Tool half of a robot quick changer; it hangs 235 N on the arm (15 kg of payload and 1 kg of gripper at 1.5 g). Datum: underside of its 63 mm flange.

**Robot side, above.** Face at z = 12. Hooks take a 4 × 24 mm pin along y at x = −28, z = 7, outside |y| = 7.6. Latches enter bays 21.5 mm wide beside a 19 mm rib, in grooves at z = 7 to 8.5, 1.2 mm deep. A tongue 15 mm wide reaches x = −38.5, 8.2 mm high; a 12 mm slot opens from x = 19.

**Contact board.** 30 × 10.6 × 1.6 mm, one end round, top at z = 10.2, M2 screws at x = ±12, on foam squeezed to 1 mm. Four leads run down and out to y = −19.

**Tool, below.** A ring (1 mm) and cover (2.5 mm) with a 61.4 mm hole, then a bridge: four M6 on a 50 mm circle, a 23.92 mm pilot 1.5 mm high, a 3 mm pin at (−12, 12). The inside needs a breather.

1,500 a year.

The robot side fixes the upper shape, so strength and the way through the cover are what I can choose. It is milled from 6061-T6 and anodised against wear from the latches; the pin is bought steel, pressed into the nose.

A centred load hangs on the two latch grooves. Each takes 118 N on a straight run of 6 × 1.2 mm, 16 MPa. The contact board's seat lies between them and leaves 2.8 mm of wall behind each groove.

The floor is 3.3 mm thick at the rim and 1.8 mm over the hollow. A 61 mm spigot goes 3.5 mm down through ring and cover onto the bridge, so the bolts clamp metal on metal. It is wide enough to back the whole 10 mm bolt head.

The board's seat is round at one end only, which keeps the contacts from being reversed. A hollow underneath takes the pilot and the leads, and a 2 mm hole at (0, 20), with a bought membrane patch stuck under it, is the breather.

The model, in build123d:

```python
"""Changer."""

import math
from build123d import *

M2, M2_5, M3, M4, M6 = (2, 0.4), (2.5, 0.45), (3, 0.5), (4, 0.7), (6, 1)
CLEAR = {M2: 2.2, M2_5: 2.7, M3: 3.4, M4: 4.5, M6: 6.5}
DOWEL_SLIP = 3.05
DOWEL_DEPTH = 4.5
COVER_WALL = 2.5
RING_WEB = 1
CHANGER_D, CHANGER_FLOOR, CHANGER_H, CHANGER_CHAMFER = 63, 3.3, 12, 0.4
BOLT_CIRCLE = 50  # the four M6 of ISO 9409-1-50-4-M6, without its pilot and pin
BOLT_SEAT_H, BOLT_SEAT_D = 1.5, 10.5
BAY_W, SPINE_W, BAY_R = 21.5, 19, 2.5
RELIEF_X, RELIEF_W, RELIEF_R = 12.2, 12.3, 5
FORK_W, FORK_GAP, FORK_X, FORK_ROOT_X = 22, 12, 29.5, 19
LUG_R, LUG_BEVEL_X = 0.8, 17.5
LIP_X, UNDERCUT_X, UNDERCUT_H = -25.5, -24, 5
NOSE_X, NOSE_W, NOSE_H, TONGUE_X, TONGUE_H = -33.3, 15, 11.2, -38.5, 8.2
HINGE_X = -28
HINGE_H = 7
HINGE_FIT = 3.98
LATCH_H, LATCH_W, LATCH_DEPTH, LATCH_RUN, SLOT_CUTTER_D = 7, 1.5, 1.2, 6, 12
SPIGOT_D, SPIGOT_H = 61, COVER_WALL + RING_WEB  # it backs the whole head of each bolt
CONTACT_L, CONTACT_W, CONTACT_R, CONTACT_DEPTH, CONTACT_SCREW_X = 30, 10.6, 2.5, 3.4, 12
CONTACT_PLAY, CONTACT_TAP_DEPTH = 0.4, 5
WINDOW_L, WINDOW_W, WIRE_WAY_W, HOLLOW_H = 11, 6, 12, 1.5
CONTACT_GASKET_L = 18
CONTACT_GASKET_FITTED = 1
BREATHER = (0, 20)
BREATHER_HOLE_D = 2
HUB_D = 24
CLOCK_PIN = (-12, 12)
SUPPLY_SOCKET_Y = -19
UP = (Align.CENTER, Align.CENTER, Align.MIN)
DOWN = (Align.CENTER, Align.CENTER, Align.MAX)
RIGHT = (Align.MIN, Align.CENTER)
CUT = Mode.SUBTRACT


def square(side):
    """The corners of a centred square."""
    return [(x * side / 2, y * side / 2) for x, y in ((1, 1), (-1, 1), (-1, -1), (1, -1))]


def level(z):
    return Plane.XY.offset(z)


def at(points, z):
    return Locations(*[(x, y, z) for x, y in points])


def relief_outline():
    """Open seats of the two bolts beside the fork."""
    with BuildSketch(mode=Mode.PRIVATE) as reliefs:
        with Locations((RELIEF_X, (FORK_W + RELIEF_W) / 2), (RELIEF_X, -(FORK_W + RELIEF_W) / 2)):
            RectangleRounded(CHANGER_D / 2, RELIEF_W, RELIEF_R, align=RIGHT)
    return reliefs.sketch


def lug_outline():
    """Spine, two wide lugs, two narrow lugs and the fork."""
    with BuildSketch(mode=Mode.PRIVATE) as lugs:
        Circle(CHANGER_D / 2)
        with Locations((LIP_X, 0)):
            Rectangle(FORK_X - LIP_X, CHANGER_D, align=RIGHT, mode=Mode.INTERSECT)
        with GridLocations(0, SPINE_W + CHANGER_D, 1, 2):
            RectangleRounded(BAY_W, CHANGER_D, BAY_R, mode=CUT)
        add(relief_outline(), mode=CUT)
        with Locations((FORK_ROOT_X, 0)):
            SlotOverall(CHANGER_D / 2, FORK_GAP, align=RIGHT, mode=CUT)
        fillet([v for v in lugs.vertices() if math.hypot(v.X, v.Y) > CHANGER_D / 2 - 0.01 or v.X > FORK_X - 0.01], LUG_R)
    return lugs.sketch


def nose_outline(tip):
    with BuildSketch(mode=Mode.PRIVATE) as nose:
        with Locations((tip, 0)):
            Rectangle(LIP_X + 1 - tip, NOSE_W, align=RIGHT)
        fillet(nose.vertices().group_by(Axis.X)[0], LUG_R)
    return nose.sketch


def hollow_outline():
    """The pilot bore under the changer and the way for the supply leads."""
    with BuildSketch(mode=Mode.PRIVATE) as hollow:
        Circle(HUB_D / 2)
        RectangleRounded(WIRE_WAY_W, 3 - SUPPLY_SOCKET_Y, 3.5, align=(Align.CENTER, Align.MAX))
    return hollow.sketch


def contact_outline(play=0):
    """Round at one end only, so that the contact board goes into its seat one way."""
    with BuildSketch(mode=Mode.PRIVATE) as outline:
        SlotOverall(CONTACT_L + play, CONTACT_W + play)
        RectangleRounded((CONTACT_L + play) / 2, CONTACT_W + play, CONTACT_R, align=(Align.MAX, Align.CENTER))
    return outline.sketch


BOLTS = square(BOLT_CIRCLE / math.sqrt(2))
CONTACT_SCREWS = [(CONTACT_SCREW_X, 0), (-CONTACT_SCREW_X, 0)]

with BuildPart() as changer:
    extrude(lug_outline(), CHANGER_H, dir=(0, 0, 1))
    chamfer(changer.edges().group_by(Axis.Z)[-1], CHANGER_CHAMFER)
    Cylinder(CHANGER_D / 2, CHANGER_FLOOR, align=UP)
    Cylinder(SPIGOT_D / 2, SPIGOT_H, align=DOWN)
    chamfer(changer.edges().group_by(Axis.Z)[0], CHANGER_CHAMFER)
    extrude(Pos(0, 0, BOLT_SEAT_H) * relief_outline(), CHANGER_H, dir=(0, 0, 1), mode=CUT)
    for tip, height in ((NOSE_X, NOSE_H), (TONGUE_X, TONGUE_H)):
        extrude(Pos(0, 0, CHANGER_FLOOR) * nose_outline(tip), height - CHANGER_FLOOR, dir=(0, 0, 1))
    with BuildSketch(level(CHANGER_FLOOR)):  # room for the robot side's hooks
        with Locations(*[(UNDERCUT_X - SLOT_CUTTER_D / 2, side * (NOSE_W + CHANGER_D) / 2) for side in (1, -1)]):
            SlotOverall(CHANGER_D - 0.2, SLOT_CUTTER_D, rotation=90)
    extrude(amount=UNDERCUT_H, mode=CUT)
    with BuildSketch(level(LATCH_H)):  # latch grooves
        with GridLocations(0, SPINE_W - 2 * LATCH_DEPTH + SLOT_CUTTER_D, 1, 2):
            SlotCenterToCenter(LATCH_RUN, SLOT_CUTTER_D)
    extrude(amount=LATCH_W, mode=CUT)
    with BuildSketch(Plane.XZ.offset(CHANGER_D / 2), Plane.XZ.offset(-CHANGER_D / 2)):  # bevels on the narrow lugs
        Polygon((LUG_BEVEL_X - 1, CHANGER_H + 1), (LUG_BEVEL_X + 4, CHANGER_H - 4), (LUG_BEVEL_X + 4, CHANGER_H + 1), align=None)
    extrude(amount=RELIEF_W, both=True, mode=CUT)
    with at(BOLTS, CHANGER_H):
        Hole(CLEAR[M6] / 2)
    with at([p for p in BOLTS if p[0] < 0], BOLT_SEAT_H):
        Cylinder(BOLT_SEAT_D / 2, CHANGER_H, align=UP, mode=CUT)
    extrude(Pos(0, 0, HOLLOW_H) * hollow_outline(), CHANGER_H, dir=(0, 0, -1), mode=CUT)
    extrude(Pos(0, 0, CHANGER_H) * contact_outline(CONTACT_PLAY), CONTACT_DEPTH, dir=(0, 0, -1), mode=CUT)
    with BuildSketch(level(CHANGER_H - CONTACT_DEPTH)):
        RectangleRounded(CONTACT_GASKET_L + CONTACT_PLAY, CONTACT_W + CONTACT_PLAY, CONTACT_R)
    extrude(amount=-CONTACT_GASKET_FITTED, mode=CUT)
    with BuildSketch():
        RectangleRounded(WINDOW_L, WINDOW_W, CONTACT_R)
    extrude(amount=CHANGER_H, mode=CUT)
    with at(CONTACT_SCREWS, CHANGER_H - CONTACT_DEPTH):
        Cylinder(M2[0] / 2, CONTACT_TAP_DEPTH, align=DOWN, mode=CUT)
    with at([BREATHER], CHANGER_FLOOR):
        Hole(BREATHER_HOLE_D / 2)
    with at([CLOCK_PIN], -SPIGOT_H):
        Cylinder(DOWEL_SLIP / 2, DOWEL_DEPTH, align=UP, mode=CUT)
    with BuildSketch(Plane.XZ):
        with Locations((HINGE_X, HINGE_H)):
            Circle(HINGE_FIT / 2)
    extrude(amount=NOSE_W / 2 + 2, both=True, mode=CUT)

result = changer.part
```
